- Locks a corrugated hose into a rigid plastic collar so that it can be neither pulled out nor pushed further in. The hose may still swivel.
- Datum: the hose's axis, and the middle of one crest.
- Hose: 34.5 mm over the crests, 29.8 mm at the roots; crests 1.5 mm wide at 2.5 mm pitch.
- Collar: 39 mm outside, about 36 mm bore. A window through its back, centred on that crest, is 3.5 mm wide along the axis and 34.9 mm high. Inside, above and below, two ledges face forward 4.2 mm behind the axis; the space in front of them is 36.1 mm high.
- The part goes in from the back, after the hose, and must not stand out of the collar.
- Load: 150 N along the axis, either way, when a fitter pushes or pulls the trunking by its far end.
- Yearly need: 40,000.

With the hose already in the collar, the lock has to come from the side. I use a horseshoe clip, 3.4 mm thick, whose back lies flush with the 39 mm collar.

Two 0.9 mm ribs stand in the grooves on either side of one crest. Their 30 mm bore clears the 29.8 mm roots, so the hose can turn. Each rib meets a crest whichever way the hose is loaded. With the load shared, a rib takes 75 N about 1.7 mm from its root, along some 41 mm: 75 x 1.7 x 6 / (41 x 0.9²) = 23 MPa. PA6-GF30 V0 bears that.

The legs carry barbs 35.8 mm across. They close by about 0.45 mm each to pass the window, then open in front of the ledges. The legs' tips are relieved inside to leave room for this. Abreast of the hose's axis the bore has only 0.1 mm to spare on each side, so there the legs squeeze the hose by 0.3 mm or more a side until the barbs are through, and its thin wall has to give that much.

It is injection moulded, with a slide for the groove between the ribs.

The model, in CadQuery:

```python
"""Conduit retainer. A horseshoe clip that snaps flush into the collar's window; its two ribs stand in two grooves of the conduit."""

import cadquery as cq

PLAY = 0.2
COLLAR_D = 39
CONDUIT_D = 34.5
RING_PITCH = 2.5
RETAINER_H = 34.8
RETAINER_BORE = 30
RETAINER_RIB = 0.9
RETAINER_LEG = 4
RETAINER_T, RETAINER_BARB, RETAINER_SPINE = RING_PITCH + RETAINER_RIB, 0.5, 6.5


def retainer_groove():
    profile = (
        cq.Sketch()
        .circle(CONDUIT_D / 2 + PLAY)
        .rect(2 * RETAINER_SPINE, COLLAR_D)
        .clean()
    )
    width = RETAINER_T - 2 * RETAINER_RIB
    return cq.Workplane("XY", origin=(0, 0, -width / 2)).placeSketch(profile).extrude(width)


profile = (
    cq.Sketch()
    .circle(COLLAR_D / 2)
    .push([(COLLAR_D / 2, 0)])
    .rect(COLLAR_D, RETAINER_H, mode="i")
    .reset()
    .circle(RETAINER_H / 2 + RETAINER_BARB)  # the barbs' lead-in
    .push([(RETAINER_LEG / 2, 0)])
    .rect(RETAINER_LEG, RETAINER_H + 2 * RETAINER_BARB)
    .reset()
    .push([(COLLAR_D / 2 - RETAINER_LEG, 0)])
    .rect(COLLAR_D, COLLAR_D, mode="i")
    .reset()
    .push([(-RETAINER_LEG, 0)])
    .circle(RETAINER_BORE / 2 + RETAINER_BARB, mode="s")  # room for the legs to close
    .reset()
    .circle(RETAINER_BORE / 2, mode="s")
    .clean()
)

clip = (
    cq.Workplane("XY", origin=(0, 0, -RETAINER_T / 2))
    .placeSketch(profile)
    .extrude(RETAINER_T)
    .cut(retainer_groove())
)

result = clip
```
